- Seals the lid of a box that holds motors and electronics under 2 m of pool water, so 20 kPa acts from outside.
- The box's rim has a groove 3.6 mm wide and 2.2 mm deep. Its centre line is a rectangle of 226.6 x 145.6 mm with 8.8 mm corners.
- The lid is flat and closes metal-free, plastic on plastic, on the rim.
- Screws round the rim stand up to 64 mm apart.
- The box may be opened for repair and closed again.
- Chlorinated water, years under load.
- 40,000 a year.

Since the lid lands on the rim, the groove's depth fixes how far the seal is squeezed. A height of 2.8 mm in a 2.2 mm groove gives 0.6 mm, or 21%. That leaves something in hand for a lid that bows a little between screws 64 mm apart.

Rubber changes shape but hardly changes volume, so the groove must not fill up. A section of 2.4 x 2.8 mm is 6.7 mm² in a groove of 7.9 mm², about 85% full. It also drops in with 0.6 mm free on each side.

I choose silicone because it keeps its spring under long compression, so a reopened box should seal again. The ring is compression moulded in one piece and has no joint to leak. Its flat section lets the mould part at one face, and the sides taper by 0.05 mm for release.

CAD program (CadQuery, mm):

```python
"""Box gasket. The lid squeezes it by a fifth"""

import cadquery as cq

BOX_Y = 80.5
BOX_W = 223
BOX_L = 142
BOX_R = 7
GASKET_OUT = 1.8
GASKET_W = 2.4
GASKET_H = 2.8


def tapered(outline, levels):
    """A solid through outline(inset) at each (z, inset)."""
    sketches = [outline(inset).moved(cq.Location(cq.Vector(0, 0, z))) for z, inset in levels]
    return cq.Workplane("XY", origin=(0, BOX_Y, 0)).placeSketch(*sketches).loft(ruled=True)


def box_outline(inset=0):
    """The outline of a rectangle with round corners, for any inset."""
    return (
        cq.Sketch()
        .rect(BOX_W - 2 * inset, BOX_L - 2 * inset)
        .vertices()
        .fillet(max(BOX_R - inset, 0.3))
        .reset()
    )


def box_ring(middle, width, z0, z1):
    """A ring round the box's mouth, its middle that far outside the wall."""
    outer = tapered(box_outline, [(z0, -middle - width / 2), (z1, -middle - width / 2 + 0.05)])
    inner = tapered(box_outline, [(z0, -middle + width / 2), (z1, -middle + width / 2 - 0.05)])
    return outer.cut(inner)


result = box_ring(GASKET_OUT, GASKET_W, 0, GASKET_H)
```
